- A lift is tipped back onto two wheels to be rolled into a van. This part carries the wheels, and its ends serve as handles for steering.
- It lies in a fixed sleeve, 21 mm bore and 130 long. Datum: the sleeve's middle. A 4.1 mm cross hole passes through the sleeve 45 mm to one side.
- Wheels: bore 20.3 mm, 50 wide, one on each side, with a 3 mm washer on both faces. They spin freely and must not come off.
- Handles: soft push-on grips for 20 mm bar, 102 mm deep inside. They must not turn with the wheels.
- Load: 0.65 kN a wheel, three times that in a jolt.
- Rain and mud; 1,500 a year.

Wheels and grips both suit 20 mm round bar, so the axle is plain bright-drawn S235 bar, sawn, drilled and zinc plated. No turning is needed. Hot-rolled bar won't do: it may be up to 20.5 mm thick, and the wheels' bore is 20.3.

Three 4 mm cross holes take spring pins. Two, 123.6 mm either side of the middle, keep the outer washers and wheels on, with 0.3 mm of play at each face of a wheel. The third, 45 mm from the middle, lines up with the sleeve's hole and stops the axle, and so the handles, from turning.

The length is 464 mm. That gives each grip its full 102 mm and leaves about 4 mm between grip and pin.

The wheel's middle is 28.3 mm outside the sleeve. A jolt of 1.95 kN bends the bar with 55 N m. That is 70 MPa in the full bar and about 105 at the pin hole inside the sleeve, against 235, so mild steel is enough.

CAD program (CadQuery, mm):

```python
"""Axle."""

import cadquery as cq

AXLE_D = 20
AXLE_L = 464
AXLE_SLEEVE_L = 130
WHEEL_W = 50
WHEEL_PLAY = 0.3
WHEEL_WASHER = 3
SPRING_PIN_D = 4
WHEEL_X = AXLE_SLEEVE_L / 2 + WHEEL_WASHER + WHEEL_PLAY + WHEEL_W / 2
SPRING_PIN_X = WHEEL_X + WHEEL_W / 2 + WHEEL_PLAY + WHEEL_WASHER + SPRING_PIN_D / 2
AXLE_PIN_X = 45  # a third pin keeps the axle, and so the handles, from turning

AXLE_HOLES = (
    cq.Workplane("XZ")
    .pushPoints([(0, x) for x in (-SPRING_PIN_X, SPRING_PIN_X, AXLE_PIN_X)])
    .circle(SPRING_PIN_D / 2)
    .extrude(AXLE_D, both=True)
)

axle = cq.Workplane("XY").circle(AXLE_D / 2).extrude(AXLE_L / 2, both=True).cut(AXLE_HOLES)

result = axle
```
